The inner end of a sliding rod needs a bearing against its barrel, whose honed steel bore is 115 mm. The rod's end piece offers a seat 107.9 mm in diameter and 48.4 mm long, with a 113 mm shoulder in front and a 110 mm flange bolted on behind. The stroke is 600 mm at up to 550 mm/s, with about 1.5 kN of side load when the rod is fully out. Air must pass from one side to the other as the rod moves. Grease is present, and the barrel warms in use. Yearly need: 240.

Acetal slides on honed steel with little grease and won't score it. The load is light: 1,500 N on 115 × 48 mm is 0.27 MPa.

The sleeve is turned to 114.8 mm outside, 0.2 under the barrel, and 108 mm inside, so the wall is 3.4 mm. It slips onto its seat from behind, and the bolted flange traps it without any screws of its own. At 48 mm long it leaves 0.4 mm on the seat for growth; a 60 °C rise takes about 0.3 mm.

A 20 mm slot runs the full length. It is about 3.5 mm deep, but the 113 mm shoulder in front of it leaves only 1 mm to the bore, so the air's way past is about 20 × 1 mm. That is enough. At 550 mm/s some 2.2 litres a second must pass: the 115 mm bore less the 75 mm rod, and less the 50 mm screw, whose room inside the rod fills through a vent ahead of the sleeve. The air reaches about 110 m/s and builds up some 0.2 bar, or 80 N on the rod over that same area, against a drive rated at 13.5 kN. The slot also lets the ring grow round its circumference without jamming in the bore.

CAD program (build123d, mm):

```python
"""Guide sleeve."""

from build123d import *

EDGE = 0.5
BARREL_D = 130
BARREL_BORE = 115
SLEEVE_ID = 108
SLEEVE_L = 48
SLEEVE_PLAY = 0.2
SLEEVE_GAP = 20


def contour(*corners):
    """A turned outline as (radius, z), from corners (diameter, z) or (diameter, z, chamfer) in order round the section."""
    points, out = [Vector(c[0] / 2, c[1]) for c in corners], []
    for k, (corner, p) in enumerate(zip(corners, points)):
        neighbours = (points[k - 1], points[(k + 1) % len(points)])
        out += [p + (q - p).normalized() * corner[2] for q in neighbours] if len(corner) > 2 else [p]
    return [(round(p.X, 4), round(p.Y, 4)) for p in out]


def sketch(points, plane=Plane.XY, radius=0):
    with BuildSketch(plane) as outline:
        Polygon(*points, align=None)
        if radius:
            fillet(outline.vertices(), radius)
    return outline.sketch


def spin(profile):
    revolve(sketch(profile, Plane.XZ), Axis.Z)


GUIDE_SLEEVE = contour((SLEEVE_ID, 0), (BARREL_BORE - SLEEVE_PLAY, 0, EDGE), (BARREL_BORE - SLEEVE_PLAY, SLEEVE_L, EDGE), (SLEEVE_ID, SLEEVE_L))

with BuildPart() as sleeve:
    spin(GUIDE_SLEEVE)
    Box(SLEEVE_GAP, BARREL_D, SLEEVE_L, align=(Align.CENTER, Align.MIN, Align.MIN), mode=Mode.SUBTRACT)  # lets air past the piston

result = sleeve.part
```
